A walking toy needs 50,000 covers a year for the opening in its back that holds three AA cells; a child must not open it without a tool, its screw must not come loose from it, and it keeps 70 g of cells in place if the toy falls. With x from the toy's middle and z from its axle line, the recess is 2 mm deep and spans x ±24.7 and z -10.6 to 48.6, with a 12 mm wide extension down to z -18.4; behind the 2 mm wall above it lie two pockets at x ±7.5, each 6.4 wide, 3.4 high and 2.1 deep. At z -14.6 a 6 mm well leads 4.2 mm down to an M2.5 insert, the screw is 10 mm long with its first 6 mm waisted to 1.7, and the largest cells lie 0.65 mm below the recess floor.

The wall's pockets can hold the top edge, so one screw is enough. I mould the door in ABS, 2 mm thick to sit flush, with 0.3 mm clearance all round. Two tabs, 6 mm wide and 1.3 thick, hook 2 mm behind the wall.

The screw passes a 2.1 mm hole. Its thread is 2.5, so once it has been driven through, the waist turns freely and the thread can't fall back out. Behind the hole a sleeve of 5.2 mm outside and 2.9 inside stands 4.2 mm high. It bears on the insert, so tightening clamps plastic against brass and doesn't bow the door. It also takes in the 4 mm of thread when the screw is backed out.

Two ribs, 0.55 mm high, run across the cells and leave 0.1 mm over the largest ones. Everything draws in one line, so a two-plate mould does it.

CAD program (build123d, mm):

```python
"""Battery door. x is from the toy's middle, y is the brief's z, up from the axle line; the inner face is on z = 0, and +z points out of the toy."""

from build123d import *

PITCH = 15
CORE_DRAFT = 0.6
PLAY = 0.2                      # clearance on each side of the screw's thread in the sleeve
WALL = 2
BAY_WALL = 1.6
BAY_SIDE, BAY_LOW, BAY_HIGH = 23.1, -9, 47
DOOR_SCREW_Z, DOOR_EAR, DOOR_TABS, DOOR_TAB = -14.6, (12, -18.4), (-PITCH / 2, PITCH / 2), (6, 2, 1.3)
DOOR_SCREW = (2.5, 10)
DOOR_HOLE = 2.1
DOOR_SLEEVE = (5.2, 4.2)


def panel(x0, x1, z0, z1, radius=0):
    with BuildSketch() as sketch:
        with Locations(((x0 + x1) / 2, (z0 + z1) / 2)):
            RectangleRounded(abs(x1 - x0), z1 - z0, radius) if radius else Rectangle(abs(x1 - x0), z1 - z0)
    return sketch.sketch


def bay(grow):
    return panel(-BAY_SIDE - grow, BAY_SIDE + grow, BAY_LOW - grow, BAY_HIGH + grow, max(grow, 0))


def door_outline(grow):
    with BuildSketch() as sketch:
        add(bay(BAY_WALL + grow))
        add(panel(-DOOR_EAR[0] / 2 - grow, DOOR_EAR[0] / 2 + grow, DOOR_EAR[1] - grow, BAY_LOW, 3))
    return sketch.sketch


top = BAY_HIGH + BAY_WALL
with BuildPart() as door:
    with BuildSketch():
        add(door_outline(-0.3))
        with Locations((0, DOOR_SCREW_Z)):
            Circle(DOOR_HOLE / 2, mode=Mode.SUBTRACT)
    extrude(amount=WALL)
    with BuildSketch():     # the sleeve bears on the insert
        with Locations((0, DOOR_SCREW_Z)):
            Circle(DOOR_SLEEVE[0] / 2)
            Circle(DOOR_SCREW[0] / 2 + PLAY, mode=Mode.SUBTRACT)
    extrude(amount=-DOOR_SLEEVE[1], taper=CORE_DRAFT)
    with BuildSketch():
        for x in DOOR_TABS:
            add(panel(x - DOOR_TAB[0] / 2, x + DOOR_TAB[0] / 2, BAY_HIGH - 2, top + DOOR_TAB[1]))
    extrude(amount=-DOOR_TAB[2])
    with BuildSketch():     # ribs that keep the cells down
        for z in (BAY_LOW + 12, BAY_HIGH - 12):
            add(panel(-1.3 * PITCH, 1.3 * PITCH, z - 0.6, z + 0.6))
    extrude(amount=-0.55)

result = door.part
```
